This part joins a bionic hand's frame to its arm socket. Datum: the shoulder that meets the socket, on the wrist axis, X toward the fingers.

- Socket side: 38 mm spigot, 4 mm long, under a 50 mm collar. Four M3 screws on a 45 mm circle, at 45° to the palm, reach 6 mm in.
- Hand side: the frame's flange lies at X = 8, with an 18 mm centring hole and four M3 threads on a 25 mm circle, also at 45°. Their cap screws enter from the socket side, and their 3 mm high heads must not stand out of the spigot.
- The hand's two shells close round the collar. Each has two M2 screws, at X = 4.5 and 30° above or below the horizontal.
- A cable bush snaps into a 15 mm bore, 10 mm long.
- A strut presses on the hand-side face, 13.5 mm above the axis, with about 1 kN.
- Leaning: 500 N along the axis, 35 mm above it.
- 300 a year, near sweat.

Nearly every interface is round and on one axis, so I turn the part from 6061 bar and then drill and tap it in an indexing jig.

The collar fills the 8 mm up to the flange. A pilot 2 mm long and 0.03 mm under 18 mm centres the frame, and brings the bore to the bush's 10 mm. The spigot has a 1 mm chamfer to find the socket.

The cap screws' heads reach 12.5 + 2.75 = 15.3 mm from the axis. A 32 mm recess, 4 mm deep, takes them below the spigot's end.

Leaning gives 500 N × 35 mm = 17.5 N m. The M3 rows stand 31.8 mm apart, so each of two screws pulls with about 275 N, which 6 mm of thread in aluminium holds. The strut's 1 kN lands on solid collar.

The shells' M2 holes run in radially for 6.3 mm of thread. At 15° from the M3 holes they leave more than 3 mm of metal between.

The part in build123d (millimetres):

```python
"""Wrist adapter."""

import math
from build123d import *

RUN = 0.03
FLANGE_X = (8, 12)
SHELL_THREAD = 6.3
COLLAR_SCREW_X, COLLAR_SCREW_ANGLES = 4.5, (30, 150, -30, -150)
COLLAR_D, SPIGOT_D, SPIGOT_LENGTH, SOCKET_PCD = 50, 38, 4, 45
WRIST_BORE, WRIST_PILOT_D, WRIST_PILOT, WRIST_PCD, WRIST_RECESS_D = 15, 18, 2, 25, 32
STANDING = (Align.CENTER, Align.CENTER, Align.MIN)


def outline(corners):
    """A sketch through corners (u, v) or (u, v, radius)."""
    with BuildSketch() as sketch:
        Polygon(*[c[:2] for c in corners], align=None)
        for u, v, *radius in corners:
            if radius:
                fillet(sketch.vertices().sort_by_distance((u, v, 0))[0], radius[0])
    return sketch.sketch


def turned(corners, at=Location(), mode=Mode.ADD):
    """Revolves a half section (radius, z) about the Z axis of a place."""
    revolve(at * (Plane.XZ * outline(corners)), Axis.Z.located(at), mode=mode)


def boss(at, along, d, length, mode=Mode.ADD):
    with Locations(Plane(tuple(at), z_dir=tuple(along))):
        Cylinder(d / 2, length, align=STANDING, mode=mode)


def hole(at, along, d, depth, sink=0):
    """A hole from a point inward, with a 90 degree countersink of that diameter."""
    boss(at, along, d, depth, Mode.SUBTRACT)
    if sink:
        with Locations(Plane(tuple(at), z_dir=tuple(along))):
            Cone(sink / 2, d / 2, (sink - d) / 2, align=STANDING, mode=Mode.SUBTRACT)


def spot(place, x=0, y=0, z=0):
    return list((place * Pos(x, y, z)).position)


def way(place, x, y, z):
    return list((place * Pos(x, y, z)).position - place.position)


def facing(at, out):
    """A place whose Z points out of the work, as a screw's does."""
    return Plane(tuple(at), z_dir=tuple(out)).location


ALONG_X = Rot(0, 90, 0)


def radial(x, radius, angle):
    out = (0, math.cos(math.radians(angle)), math.sin(math.radians(angle)))
    return facing((x, radius * out[1], radius * out[2]), out)


COLLAR_TAPS = [radial(COLLAR_SCREW_X, COLLAR_D / 2, a) for a in COLLAR_SCREW_ANGLES]
WRIST_SCREWS, SOCKET_SCREWS = ([spot(place)[:2] for place in PolarLocations(pcd / 2, 4, 45)] for pcd in (WRIST_PCD, SOCKET_PCD))


def tapped(place, d, core, depth):
    hole(spot(place, z=1), way(place, 0, 0, -1), d, depth + 1)
    hole(spot(place), way(place, 0, 0, -1), core, depth + 1)


collar, spigot, pilot, top = COLLAR_D / 2, SPIGOT_D / 2, (WRIST_PILOT_D - RUN) / 2, FLANGE_X[0]
with BuildPart() as part:
    turned([(0, -SPIGOT_LENGTH), (spigot - 1, -SPIGOT_LENGTH), (spigot, 1 - SPIGOT_LENGTH), (spigot, 0), (collar, 0), (collar, top - 0.5),
            (collar - 0.5, top), (pilot, top), (pilot, top + WRIST_PILOT - 0.5), (pilot - 0.5, top + WRIST_PILOT), (0, top + WRIST_PILOT)], ALONG_X)
    hole((-SPIGOT_LENGTH, 0, 0), (1, 0, 0), WRIST_RECESS_D, SPIGOT_LENGTH)
    hole((0, 0, 0), (1, 0, 0), WRIST_BORE, 20)
    for y, z in WRIST_SCREWS:
        hole((0, y, z), (1, 0, 0), 3.4, top)
    for y, z in SOCKET_SCREWS:
        hole((0, y, z), (1, 0, 0), 3, top)
    for place in COLLAR_TAPS:
        tapped(place, 2, 1.6, SHELL_THREAD)

result = part.part
```
